Passing up through an 18 × 26 mm slot in the work, then turned across it, this piece presses on both long edges and must follow a face up to 4° out of level. It hangs on a 4 mm pin in a hardened fork 12 mm across, whose slot is 5 mm wide with a floor 4.0 mm below the pin's centre and R0.5 corners. The work pushes up with 1,056 N in all, normally shared; now and then one edge takes everything, and the piece must then stop against the fork without breaking. Nothing may stand more than 11 mm above the pin. It works in a dry, dusty fixture, and 4,000 are made each year.

To reach both edges of an 18 mm slot and still pass 26 mm, the rocker is 23 mm long: 2.5 mm of bearing each side, and 23.5 mm across its corners. It is milled from 420 stainless bar, reamed, hardened and tumbled, since the tips rub bare on the work.

It is 4.8 mm thick for the 5 mm fork. The tips' underside lies 0.1 mm above the pin's centre, and the tips thicken from 3 mm towards the middle.

Below the pin a stem 11.2 mm wide ends in two flat heels, cut so that one lands flat on the fork's floor at 6° of tilt. Small chamfers clear the floor's corners.

The weak place is the 1.8 mm of metal under the 4.1 mm hole: 1,056 / (2 × 1.8 × 4.8) = 61 MPa in shear. With one tip loaded the heel acts as a fulcrum 4.6 mm from the pin, the pin load grows 3.5 times, and the shear reaches 214 MPa.

The model, in build123d:

```python
"""Rocker."""

from math import cos, radians, tan
from build123d import *

TILT = 6  # of the rocker, each way
HARD_SLIP = 0.1
FORK_W = 5
FORK_FLOOR_Z = 101.5
PIVOT_Z = 105.5
PIVOT_D = 4
PIVOT_HOLE = PIVOT_D + HARD_SLIP
ROCKER_L, ROCKER_T, ROCKER_CREST, ROCKER_TOP = 23, FORK_W - 2 * HARD_SLIP, 11.4, 5.8
TIP_UNDER, TIP_H, STEM_W, STEM_R = 0.1, 3, 11.2, 1.6
HEEL_W, BELLY = 1.2, 3.85  # only a heel, at the stem's edge, lands on the fork's floor
HEEL_EDGE = 0.4  # chamfers that clear the fork's corners


def rocker_outline():
    """Two tips that bear on the work, and a stem whose heels land flat on the floor of the fork."""
    tip, stem, tilt = ROCKER_L / 2, STEM_W / 2, radians(TILT)
    heel = [(x, (FORK_FLOOR_Z - PIVOT_Z) / cos(tilt) + x * tan(tilt)) for x in (stem - HEEL_W, stem)]
    right = [*heel, (stem, TIP_UNDER), (tip, TIP_UNDER), (tip, TIP_UNDER + TIP_H), (ROCKER_CREST / 2, ROCKER_TOP)]
    left = [(-x, y) for x, y in reversed(right)]
    with BuildSketch() as outline:
        Polygon((0, -BELLY), *right, *left, align=None)
        fillet([v for v in outline.vertices() if abs(v.Y - TIP_UNDER) < 0.01 and abs(v.X) < tip - 1], STEM_R)
    return outline.sketch


with BuildPart() as rocker:
    extrude(rocker_outline(), ROCKER_T / 2, both=True)
    chamfer([edge for edge in rocker.edges().filter_by(Axis.Z, reverse=True) if edge.center().Y < 1 - BELLY], HEEL_EDGE)
    Hole(PIVOT_HOLE / 2)

result = rocker.part
```
